A forklift carries our 600 kg robot by two steel tubes, one on each side. I need the piece that joins a tube to the robot; two per robot, 800 a year.

Datum: midway between two M16 threads in the robot's side, at x ±73.5. They sit in lugs that reach from x 52 to 142 on either side and 13 mm above and below the threads. The tube is 160 wide, 80 high and 5 thick. It runs from x -142 to 166, with its underside 30 mm above the threads, and its inner wall has a window from x -100 to 62, 42 to 98 mm up, which must stay open.

Each tube takes half the weight; double it for jolts. The fork lifts at the tube's middle, 80 mm out from its inner wall. The set comes off by hand tools before the robot works.

The part is a flat bridge between two screws and a tube wall, so a laser-cut plate of S235, which welds to the tube without trouble, is enough.

It is 15 mm thick. With jolts each side lifts 5.9 kN at 95 mm from the robot's face, or 560 N m. Between lug and tube that moment passes through two legs, each 57 mm wide: 560,000/(2 × 57 × 15²/6) = 131 MPa, against 235 at yield.

The plate reaches up to the top of the tube. Welds along the tube's upper and lower corners then take the moment as a couple. They lie 80 mm from the lift, so it is 470 N m there, and 470/0.08 = 5.9 kN each; a low plate would leave the bottom weld to bend. Beside the legs its lower edge lies 11 mm below the tube, which leaves a ledge for that weld.

Two 17.5 mm holes take the M16 screws, and the window matches the tube's.

The part in CadQuery (millimetres):

```python
"""Pocket foot. As high as the tube, so that the welds above and below take the fork's moment as a couple. The datum midway between the M16 threads lies at x = 0, y = 306."""

import cadquery as cq

METRIC = {3: (0.5, 3.4, 5.5, 2.5, 6.5), 4: (0.7, 4.5, 7, 3, 8), 5: (0.8, 5.5, 8.5, 4, 11), 6: (1, 6.6, 10, 5, 11), 8: (1.25, 9, 13, 6, 15),
          10: (1.5, 11, 16, 8, 18), 12: (1.75, 13.5, 18, 10, 20), 16: (2, 17.5, 24, 14, 26), 20: (2.5, 22, 30, 17, 40)}
POCKET_X = (-142, 166)
POCKET_Z = 336
POCKET_H = 80
POCKET_WINDOW = (-100, 62)
FOOT_T, FOOT_SCREW_X, FOOT_SCREW_Z = 15, 73.5, 306
WINDOW_H = POCKET_H - 24
FOOT_EDGE = [(102, POCKET_Z - 11), (102, FOOT_SCREW_Z - 19), (45, FOOT_SCREW_Z - 19), (45, POCKET_Z - 11)]
FOOT_OUTLINE = [(POCKET_X[1], POCKET_Z + POCKET_H), (POCKET_X[1], POCKET_Z - 11), *FOOT_EDGE, *[(-x, z) for x, z in FOOT_EDGE[::-1]], (POCKET_X[0], POCKET_Z - 11), (POCKET_X[0], POCKET_Z + POCKET_H)]

window = (
    cq.Workplane("XY")
    .center(sum(POCKET_WINDOW) / 2, POCKET_Z + POCKET_H / 2)
    .rect(POCKET_WINDOW[1] - POCKET_WINDOW[0], WINDOW_H)
    .extrude(FOOT_T)
    .edges("|Z")
    .fillet(8)
)

result = (
    cq.Workplane("XY")
    .polyline(FOOT_OUTLINE)
    .close()
    .extrude(FOOT_T)
    .cut(window)
    .pushPoints([(-FOOT_SCREW_X, FOOT_SCREW_Z), (FOOT_SCREW_X, FOOT_SCREW_Z)])
    .circle(METRIC[16][1] / 2)
    .cutThruAll()
)
```
